Where dirt blinds optical sensors, an actuator gets an inductive switch instead. This piece carries it, either on the actuator's sensor track or on the user's own frame. 400 a year.

- Switch: 44 × 22 × 12 mm, sensing on its top face, range about 3.5 mm on the stainless flag. One M3 × 12 screw holds it, 14 mm from its middle toward the lead, with 9.5 mm of grip in the switch.
- Track: flat face with a slot 5 mm wide; a sliding nut behind it takes an M3 screw with a head 5.6 mm across.
- Flag: its near face passes 17.5 mm from the track's face.
- User's frame: one M8 stud.
- Adjustable along the track with one tool.

The distance to the flag sets the thickness. With 3 mm of plate and 12 of switch, the sensing face stands 17.5 − 15 = 2.5 mm from the flag, inside the 3.5 range; this is to be tested on the stainless blade. A flat plate does it, laser cut in DC01, with no bend.

The plate is as wide as the switch, 22, and 66 long, so 22 mm sticks out beyond the switch for fixing. The switch's screw goes into a tapped M3 hole with 2.5 mm of thread, enough for a part that carries only itself.

Next to the switch, a 3.4 hole takes the single clamp screw into the sliding nut. It lies 6 mm past the switch's end, so its head has 3.2 mm of room. The plate's end is a fork 9 wide and 10 deep, which slips onto an M8 stud without taking its nut right off.

The part in FreeCAD (millimetres):

```python
"""Switch plate. One screw and a nut plate clamp it to the sensor rail; the fork is for an M8 stud on the user's own frame."""

import FreeCAD as App
import Part
from FreeCAD import Vector

CLEAR = {3: 3.4, 4: 4.5, 5: 5.5}  # clearance holes
HOLDER_CORNER = 1.5
SWITCH, SWITCH_PLATE, SWITCH_FORK = (44, 22, 12), (66, 22, 3), (10, 9)  # on the sensor rail, its face stands 2.5 from the flag's blade
SWITCH_HOLE_X = 14
SWITCH_CLAMP_X = 28

length, width, t = SWITCH_PLATE
plate = Part.makeBox(length, width, t, Vector(-SWITCH[0] / 2, -width / 2, 0))
fork = Part.makeBox(
    2 * SWITCH_FORK[0], SWITCH_FORK[1], t,
    Vector(length - SWITCH[0] / 2 - SWITCH_FORK[0], -SWITCH_FORK[1] / 2, 0),
)
plate = plate.cut(fork)
plate = plate.makeFillet(HOLDER_CORNER, [e for e in plate.Edges if e.BoundBox.ZLength > t / 2])
plate = plate.cut(Part.makeCylinder(3 / 2, t, Vector(SWITCH_HOLE_X, 0, 0)))
plate = plate.cut(Part.makeCylinder(CLEAR[3] / 2, t, Vector(SWITCH_CLAMP_X, 0, 0)))

result = plate
Part.show(result)
```
